Two doors close the switchgear bay of a furnace, and they meet in the middle of the opening. A 3 mm sheet frame, against which both doors seal, needs a support behind that middle seam.

- The support stands between two steel frame rails, 1,628 mm apart, and is joined to both and to the sheet.
- Sideways, the doors' lock tongues come within 35 mm of the seam's centre line on each side. Two door switches pass through the sheet 53 mm below the upper rail, one on each side; their nuts behind the sheet come within 25.6 mm of that line.
- Behind the sheet the rails offer 52 mm of depth to stand on.
- Load: a person leaning on the shut doors, taken as 500 N at mid-height.
- The doors squeeze a foam strip by 3 mm; it must not lose contact.
- Dry, indoors. 20 a year.

Stiffness decides here, not strength: the seam may give less than the 3 mm by which the foam is squeezed. A square tube of 40 x 40 x 3 mm in S235 has a second moment of area of about 93,000 mm⁴. With 500 N at the middle of 1,628 mm it bends 0.6 mm if the welded ends hold fully, and 2.3 mm if they did not hold at all. Both keep the foam in contact.

The 40 mm width leaves 15 mm to each lock tongue and 5.6 mm to each switch's nut, and the 40 mm depth stands wholly on the rails. S235 welds to the rails and the sheet without special care. The tube is sawn square to 1,628 mm and needs no holes, since it is welded at both ends and along the sheet.

The model, in build123d:

```python
"""Cabinet post."""

from build123d import *

HEIGHT = 1850
SHEET = 2
BASE_TOP = 160
POST = 60
TUBE_WALL = 3
TUBE_R = 6
TOP_Z = HEIGHT - SHEET - POST / 2
POST_LENGTH = TOP_Z - POST / 2 - BASE_TOP
SERVICE_TUBE = 40
CUT = Mode.SUBTRACT


def rounded(width, height, radius):
    with BuildSketch(mode=Mode.PRIVATE) as sketch:
        RectangleRounded(width, height, radius)
    return sketch.sketch


def prism(sketch, plane, start, end, mode=Mode.ADD):
    """The sketch, laid on the plane and extruded between two heights over it."""
    extrude(plane.offset(start) * sketch, end - start, dir=plane.z_dir, mode=mode)


def box_tube(width, height, plane, start, end):
    prism(rounded(width, height, TUBE_R), plane, start, end)
    prism(rounded(width - 2 * TUBE_WALL, height - 2 * TUBE_WALL, TUBE_R - TUBE_WALL), plane, start, end, CUT)


width = SERVICE_TUBE
height = SERVICE_TUBE
plane = Plane.XY
length = POST_LENGTH

with BuildPart() as part:
    box_tube(width, height, plane, -length / 2, length / 2)

result = part.part
```
